The rear cross member of our vibration isolation frame is also the air tank that damps both rear pistons. It needs at least 3.2 litres, twice their two load chambers, at 5.5 bar with a factor of 1.5 on yield.

Plates of 107 × 81 mm close the ends, 651.4 mm apart; stay inside their outline. From mid-length, right positive, the front side takes:
- a gauge bush at −80 mm, thread M16 × 1, reaching 6 mm past its washer
- an M5 elbow at +77 mm
- a valve bracket at +208 mm, 51 mm wide
- a flat nameplate, 82 × 40 mm, at +6 mm

Bush and elbow sit 5 mm above mid-height. Underneath are two M5 hose fittings, 110 mm from each end, and an air inlet block. M5 studs reach 5 mm past their washers.

Each rear piston puts 750 N on the frame 105 mm inboard of its leg. Indoors, 10 to 40 °C. Yearly need: 300.

Load hardly matters here. The pistons bend the beam with 750 · 105 = 79 N·m, and a 101.6 × 76.2 × 4.76 mm tube has a section modulus of about 37,000 mm³, so that is 2 MPa. Air pressure and threads decide the wall.

At 5.5 bar the plain wall bends to about 95 MPa, a factor of 2.4 on S235. A 3.2 mm wall would reach about 210 MPa and miss the required 1.5. The 4.76 mm also gives the gauge bush more than four turns of M16 × 1 and the M5 fittings nearly six, so every port is tapped directly into the tube.

I saw the beam from stock and drill it in a jig, which suits 300 a year. Its bore of 61.3 cm² over 651.4 mm holds 4.0 litres. The end plates overhang it by at least 2.4 mm, which gives the airtight weld a land. The front keeps a flat about 60 mm high between the rounded corners, enough for the 40 mm nameplate. The two floor ports also drain wash water before coating.

CAD program (build123d, mm):

```python
"""Rear beam. Origin at its left end, on the tube's axis; x runs right, z up, and the front faces -y."""

from build123d import *

WIDTH = 1168
BEAM_W, BEAM_H = 101.6, 76.2
BEAM_R = 8  # the corner of stock tube
BEAM_WALL = 4.76
PLATE_W = 107
PLATE_T = 6
REAR_HOUSING_L = 142
BEAM_DRAIN = 110
SIDE_X = (WIDTH - PLATE_W) / 2
INNER_X = SIDE_X - BEAM_W / 2
REAR_L = 2 * (INNER_X - REAR_HOUSING_L - 2 * PLATE_T)
PORT = 5
BEAM_PORT_RISE = 5
REAR_PORT_X = 77
GAUGE_X = -80
BUSH_THREAD = 16


def tube_section(w, h, wall, r):
    with BuildSketch() as section:
        RectangleRounded(w, h, r)
        RectangleRounded(w - 2 * wall, h - 2 * wall, r - wall, mode=Mode.SUBTRACT)
    return section.sketch


def facing(at, out, x=None):
    return Plane(at, x_dir=x, z_dir=out).location


BEAM_SECTION = Plane.YZ * tube_section(BEAM_W, BEAM_H, BEAM_WALL, BEAM_R)


def wall_port(x, side, d=PORT):
    return (x, side * BEAM_W / 2, BEAM_PORT_RISE), (0, side, 0), d


def floor_port(x):
    return (x, 0, -BEAM_H / 2), (0, 0, -1), PORT  # takes the damping hose, and drains the chamber


REAR_PORTS = [wall_port(REAR_L / 2 + REAR_PORT_X, -1), wall_port(REAR_L / 2 + GAUGE_X, -1, BUSH_THREAD),
              floor_port(BEAM_DRAIN), floor_port(REAR_L - BEAM_DRAIN)]
length = REAR_L
ports = REAR_PORTS

with BuildPart() as tube:
    extrude(BEAM_SECTION, length)
    for at, out, d in ports:
        with Locations(facing(at, out)):
            Hole(d / 2, BEAM_WALL)

result = tube.part
```
